Here is the housing for a toy quadcopter's control board. It hangs under the airframe and is closed from below by a separate cover. Datum: the box's centre, at its underside; -y is the front.

Above, at z = 12.5, two strips grip brick studs (4.85 mm across, 3 mm high) at x = ±12, y = -16 to 16 in steps of 8. A pad presses on the roof between them with 2 N.

The board is 30 × 37 × 1 mm, its underside at z = 4.75. Four 1.4 × 6 mm tapping screws come up through it at (±5.2, -15) and (±9.2, 9.6), heads seated at 3.8. Under the board hang side sockets 4.25 mm wide at y = 3.3 and 15 on both sides, one 6.4 mm wide at y = -4.6 on +x, and an 8.6 mm switch at the rear. Two 5 mm lamps look out of the front at x = ±11.5, z = 4.5, with a 2.8 mm lens hole between them at z = 8.5. 80,000 a year.

Nine openings in the side walls would normally need slides in the mould. Since the box is open below and most of the parts hang under the board, I run every opening down to the bottom edge as a notch with 3° sides. A plain two-part mould then makes the shell in ABS, and the cover closes what is left.

The outside is 33 × 40 × 12.5 mm with 1 mm walls, which leaves about 0.4 mm round the board. Ten cored studs on the roof match the strips.

Four bosses come down to z = 5.75, the board's upper face, so the screws clamp the board between them and the cover. A screw has 6 - 1.95 = 4.05 mm in a 1.1 mm pilot hole, with a lead-in at its mouth. The lamp notches end in 5.2 mm round tops, 0.1 mm clear of the lamps. The roof has a recess 1 mm deep under the pad.

The part in CadQuery (millimetres):

```python
"""Box shell."""

import math
import cadquery as cq

PITCH = 8
STUD_D, STUD_H, STUD_EDGE = 4.85, 3, 0.3
STUD_LAND, STUD_TOP_D = 1.6, 4.7  # a stud tapers above its land, so it is gripped only where wall and pin can give
STUD_CORE_D, STUD_CAP = 3, 1.2
LEAD_IN = 0.3
DIMPLE_D, DIMPLE_DEPTH, GATE_D = 2.4, 0.25, 1.2
DRAFT = 0.6
FRAME_STUDS = (8, 5)
CORNER_Y = (FRAME_STUDS[1] - 1) * PITCH / 2
ROW_X = 1.5 * PITCH  # stud rows of the box
CORNERS = [(1, -1), (-1, -1), (-1, 1), (1, 1)]
BOX_W, BOX_L, BOX_H, BOX_WALL, BOX_CORNER = 33, 40, 12.5, 1, 1.5
RECESS_W, RECESS_L, RECESS_DEPTH = 14, 26, 1
SHELL_GATE = (ROW_X, CORNER_Y)  # on an end stud, where its scar lies in the hollow of the stud above, and not in the roof's dimple
LAMP_D = 5
LAMP_X = 11.5
LAMP_Z = 4.5
LAMP_LEAD_T = 0.5
LENS_D, LENS_Z, LENS_TONGUE_W = 2.8, 8.5, 6
NOTCH_DRAFT = 3
PORT_PLAY = 0.25
LAMP_PLAY = 0.1
BOARD_T = 1
BOARD_Z = LAMP_Z + LAMP_LEAD_T / 2
SCREWS = [(side * x, y) for x, y in ((5.2, -15), (9.2, 9.6)) for side in (-1, 1)]
PILOT_D = 1.1
BOSS_D = 3.1
MOTOR_SOCKET = (4.25, 5.5, 3.5, 1.25, 4.45, 0.3, 0.5)  # Molex PicoBlade 53048-0210
BATTERY_SOCKET = (6.4, 7, 3.4, 3, 5.9, 0.8, 1.2)  # BT2.0, right angle
MOTOR_SOCKET_Y = {-1: 3.3, 1: 15}  # for the front and the rear motor; a front lead is too short for the rear socket
BATTERY_SOCKET_Y = -4.6
SWITCH_W = 8.6


def slope(degrees):
    return math.tan(math.radians(degrees))


def row(count):
    """Stud places along x, about the middle."""
    return [((k - (count - 1) / 2) * PITCH, 0) for k in range(count)]


def turned(outline):
    """A solid of revolution about z from (radius, z) corners."""
    return cq.Workplane("XZ").polyline(outline).close().revolve(360, (0, 0, 0), (0, 1, 0))


def placed(shape, places, z):
    """Copies of a shape at places on the level z."""
    return (
        cq.Workplane("XY", origin=(0, 0, z))
        .pushPoints(places)
        .eachpoint(lambda loc: shape.moved(loc), True)
    )


def stud():
    outline = [(0, 0), (STUD_D / 2, 0), (STUD_D / 2, STUD_LAND), (STUD_TOP_D / 2, STUD_H), (0, STUD_H)]
    return turned(outline).faces(">Z").edges().fillet(STUD_EDGE)


def gate_dimple():
    """The ring-shaped hollow round a pin gate, which keeps the gate's scar below the face."""
    return turned([(GATE_D / 2, 0), (GATE_D / 2 + 0.05, -DIMPLE_DEPTH), (DIMPLE_D / 2 - DIMPLE_DEPTH, -DIMPLE_DEPTH), (DIMPLE_D / 2, 0)])


def add_studs(body, places, z, wall, gates):
    """Studs on the face at z, cored from below through a wall."""
    core = cq.Solid.makeCone(STUD_CORE_D / 2, STUD_CORE_D / 2 - 0.05, wall + STUD_H - STUD_CAP)
    return (
        body.union(placed(stud().val(), places, z))
        .cut(placed(core, places, z - wall))
        .cut(placed(gate_dimple().val(), gates, z + STUD_H))
    )


def port(x, y, angle):
    """A place on the box's wall, x pointing out."""
    return cq.Location((x, y, 0), (0, 0, 1), angle)


MOTOR_SOCKETS = [port(sx * BOX_W / 2, MOTOR_SOCKET_Y[sy], 0 if sx > 0 else 180) for sx, sy in CORNERS]  # mouths, x pointing out
BATTERY_MOUTH = port(BOX_W / 2, BATTERY_SOCKET_Y, 0)
REAR_WALL = port(0, BOX_L / 2, 90)
LAMP_PORTS = [port(side * LAMP_X, -BOX_L / 2, -90) for side in (-1, 1)]
LENS_PORT = port(0, -BOX_L / 2, -90)
LAMP_HOLE_D = LAMP_D + 2 * LAMP_PLAY
PORTS = [*((mouth, MOTOR_SOCKET[0]) for mouth in MOTOR_SOCKETS), (BATTERY_MOUTH, BATTERY_SOCKET[0]), (REAR_WALL, SWITCH_W)]


def through_wall(width, top, start, end, hole=0):
    """A tapered shape from the box's underside up to top, along x from start to end, with a round hole on its top added."""
    foot = width / 2 + top * slope(NOTCH_DRAFT)
    shape = (
        cq.Workplane("YZ", origin=(start, 0, 0))
        .polyline([(-foot, 0), (foot, 0), (width / 2, top), (-width / 2, top)])
        .close()
        .extrude(end - start)
    )
    if hole:
        arch = (
            cq.Workplane("YZ", origin=(start, 0, 0))
            .moveTo(hole / 2, top)
            .threePointArc((0, top + hole / 2), (-hole / 2, top))
            .close()
            .extrude(end - start)
        )
        shape = shape.union(arch)
    return shape.val()


def box_notches():
    """The notches in the shell's walls for lamps, lens, sockets and switch."""
    span = (-2 * BOX_WALL, BOX_WALL)
    notches = [through_wall(LAMP_HOLE_D, LAMP_Z, *span, LAMP_HOLE_D).moved(place) for place in LAMP_PORTS]
    notches += [through_wall(LENS_TONGUE_W, LENS_Z, *span, LENS_D).moved(LENS_PORT)]
    return notches + [through_wall(width + 2 * PORT_PLAY, BOARD_Z + PORT_PLAY, *span).moved(place) for place, width in PORTS]


def box_body(inset):
    """The box's outer form, or with an inset the room inside it."""
    outline = cq.Sketch().rect(BOX_W - 2 * inset, BOX_L - 2 * inset).vertices().fillet(BOX_CORNER - inset)
    width, length = RECESS_W + inset, RECESS_L + inset
    narrowing = 2 * RECESS_DEPTH * slope(40)
    recess = (
        cq.Workplane("XY", origin=(0, 0, BOX_H - inset - RECESS_DEPTH))
        .rect(width - narrowing, length - narrowing)
        .workplane(offset=RECESS_DEPTH)
        .rect(width, length)
        .loft()
    )
    return cq.Workplane("XY").placeSketch(outline).extrude(BOX_H - inset, taper=DRAFT).cut(recess)


boss_z = BOARD_Z + BOARD_T
boss_h = BOX_H - BOX_WALL - boss_z
boss = cq.Solid.makeCone(BOSS_D / 2, BOSS_D / 2 + 0.1, boss_h + 0.1)
pilot = cq.Solid.makeCone(PILOT_D / 2, PILOT_D / 2 - 0.06, boss_h)
lead_in = cq.Solid.makeCone(PILOT_D / 2 + LEAD_IN, PILOT_D / 2 - 0.05, LEAD_IN + 0.05)

part = box_body(0).cut(box_body(BOX_WALL))
part = add_studs(part, [(side * ROW_X, y) for side in (-1, 1) for y, _ in row(FRAME_STUDS[1])], BOX_H, BOX_WALL, [SHELL_GATE])
part = (
    part.union(placed(boss, SCREWS, boss_z))
    .cut(placed(pilot, SCREWS, boss_z))
    .cut(placed(lead_in, SCREWS, boss_z))
)
for notch in box_notches():
    part = part.cut(cq.Workplane(obj=notch))
part = part.cut(gate_dimple().translate((0, 0, BOX_H - RECESS_DEPTH)))

result = part
```
